- Four are needed per stand, and stands are made singly.
- The part holds two M16 jack screws at the tip of an outrigger that keeps a free-standing robot from tipping.
- The outrigger is a hollow section 120 wide, 140 high, 6 mm wall. Its end is cut at a slope, so the inside of its lower wall can be reached from above.
- The lower wall has two 18 mm holes, 30 mm either side of the centreline and 55 mm from the end.
- The screws point down to the floor. Each has a lock nut, 24 mm across flats, above the part.
- Load: 8.2 kN upward from the floor, possibly all on one screw.
- Used indoors; screws are reset at every set-up.

A thread cut straight into the 6 mm wall would hold only three turns of M16. A separate 20 mm block gives ten, and 8.2 kN then shears the thread at less than 20 MPa. That leaves room for wear from repeated setting.

The block is 96 mm wide in a 108 mm space. The gap of 6 mm each side is 20 mm deep, too narrow for a welding torch, so the block is welded to the lower wall along its two 96 mm edges, which lie open from above. With 5 mm fillets there, 8.2 kN on one screw stresses the weld to about 35 MPa: 12 from the pull and 23 because the screw stands 30 mm off centre. One block for both screws keeps them in line with the wall's two holes, and leaves 10 mm of steel outside each thread. The lock nuts stand on its flat top with room for a spanner between them.

The floor pushes the screws up, so the block tries to lift off the wall and its weld carries the load. S235 suits that. The blank is laser-cut from 20 mm plate with 4 mm corners, then drilled and tapped.

CAD program (CadQuery, mm):

```python
"""Tip block."""

import cadquery as cq

TIP_BLOCK = (60, 96, 20)
JACK_SPAN = 60

JACKS = [(0, -JACK_SPAN / 2), (0, JACK_SPAN / 2)]

result = (
    cq.Workplane("XY")
    .box(*TIP_BLOCK, centered=(True, True, False))
    .edges("|Z")
    .fillet(4)
    .faces(">Z")
    .workplane(origin=(0, 0, TIP_BLOCK[2]))
    .pushPoints(JACKS)
    .hole(16)
)
```
